We need the fixed upright of a standing robot whose torso is set to height by hand. Heights are from the floor.

- It stands on a crossbar at 80 mm. Plates on its front and back are clamped by an M8 bolt at 128.
- Brace tabs are clamped by M8 bolts: one fore and aft at 502, one from side to side at 471.
- A 35 mm square tube, 35.7 over its corner tapes, slides inside. At its highest setting its lower end is at 775.
- An M8 guide bolt crosses from side to side at 800, through a slot in the sliding tube. An M10 clamp screw enters from behind, also at 800, through a nut welded on the column's back.
- A cable tie on the sliding tube comes down to 1042.

A user pushes with 180 N from any side at up to 1460. Indoor use; it is welded and bolted by our own shop. One a year.

The sliding tube fixes the inside: 40 x 40 x 2 box tube leaves 36 mm, so 0.15 mm a side over the tapes. But a stock wall may be 10% thick, which takes 0.2 mm a side, and a welded tube has a seam inside. So before we cut it we pick a tube with a flat seam in which the taped slider runs freely, and use thinner tape if none does. Stainless 304 needs no paint where the tubes slide. Sawing and drilling are all it takes.

The worst bending is at the side brace's bolt: 180 x (1.460 - 0.471) = 178 N m. With the hole counted as empty, the section modulus there is about 2,500 mm3, which gives 71 MPa. A diagonal push bends the tube both ways at once: the section modulus the other way is about 3,400 mm3, so the corners see at most 0.71 x (71 + 52) = 87 MPa. Both are far under the yield of about 205 MPa.

It runs from 80 to 1000 mm. That keeps 225 mm of the slider inside at the highest setting, and stays 42 mm below the cable tie.

The three clamping bolts get 12.2 mm holes, chamfered 1.6 mm at both mouths, for 12 mm spacers that are welded in flush. Without them the bolts would squeeze the walls onto nothing. The guide bolt can't have a spacer, since the slider is in the way, so its hole is a plain 8.4 mm. The clamp screw's 11 mm hole goes through the rear wall only.

The model, in FreeCAD:

```python
"""Outer column, drawn lying down: x is the height from the floor, y points to the front and z to one side."""

import math
import FreeCAD as App
import Part
from FreeCAD import Vector

WALL, TUBE_R, PLATE = 2, 4, 3  # box tubes and their corner plates
FRAME_LO = 30
FRAME_H = 50
COLUMN = 40
FRAME_TOP = FRAME_LO + FRAME_H
FOOT_HOLE = 11
SPACER_D = 12
WELD_GAP = 0.2
WELD_CHAMFER = 1.6
GUSSET_Z = 128
BRACE_X = 386
SIDE_SLOPE = 45
REAR_BRACE_Y, REAR_SLOPE = 590, 35
TAB_REACH = 22
COLUMN_TOP = 1000
GUIDE_Z = 800
CLAMP_Z = 800
SLOT_W = 8.4
TAB_FACE = COLUMN / 2 + PLATE
SIDE_RUN, REAR_RUN = BRACE_X - TAB_FACE, REAR_BRACE_Y - TAB_FACE
SIDE_BRACE_Z = FRAME_TOP + 2 * PLATE + SIDE_RUN * math.tan(math.radians(SIDE_SLOPE))
REAR_BRACE_Z = FRAME_TOP + PLATE + REAR_RUN * math.tan(math.radians(REAR_SLOPE))


def rounded_bar(wide, high, radius, start, end):
    bar = Part.makeBox(end - start, wide, high, Vector(start, -wide / 2, -high / 2))
    long_edges = [e for e in bar.Edges if abs(e.BoundBox.XLength - (end - start)) < 0.01]
    return bar.makeFillet(radius, long_edges)


def box_tube(wide, high, start, end):
    """Box tube along x."""
    outside = rounded_bar(wide, high, TUBE_R, start, end)
    inside = rounded_bar(wide - 2 * WALL, high - 2 * WALL, TUBE_R - WALL, start, end)
    return outside.cut(inside)


SPACER_HOLE = SPACER_D + WELD_GAP
down = lambda x, high, d=SPACER_HOLE: (d, Vector(x, 0, high / 2), Vector(0, 0, -1), high)
across = lambda x, wide, d=SPACER_HOLE: (d, Vector(x, -wide / 2, 0), Vector(0, 1, 0), wide)
from_behind = lambda x, wide, d: (d, Vector(x, -wide / 2, 0), Vector(0, 1, 0), WALL + 1)
holes = [
    across(GUSSET_Z, COLUMN),
    across(REAR_BRACE_Z + TAB_REACH, COLUMN),
    down(SIDE_BRACE_Z + TAB_REACH, COLUMN),
    down(GUIDE_Z, COLUMN, SLOT_W),
    from_behind(CLAMP_Z, COLUMN, FOOT_HOLE),
]


def weld_mouths(d, at, way, depth):
    """Both mouths of a spacer's hole, each with its way in; none for another hole."""
    return [(at, way), (at + way * depth, way * -1)] if d == SPACER_HOLE else []


piece = box_tube(COLUMN, COLUMN, FRAME_TOP, COLUMN_TOP)
for d, at, way, depth in holes:
    piece = piece.cut(Part.makeCylinder(d / 2, depth, at, way))
    for mouth, inward in weld_mouths(d, at, way, depth):
        piece = piece.cut(Part.makeCone(d / 2 + WELD_CHAMFER, d / 2, WELD_CHAMFER, mouth, inward))

result = piece
Part.show(result)
```
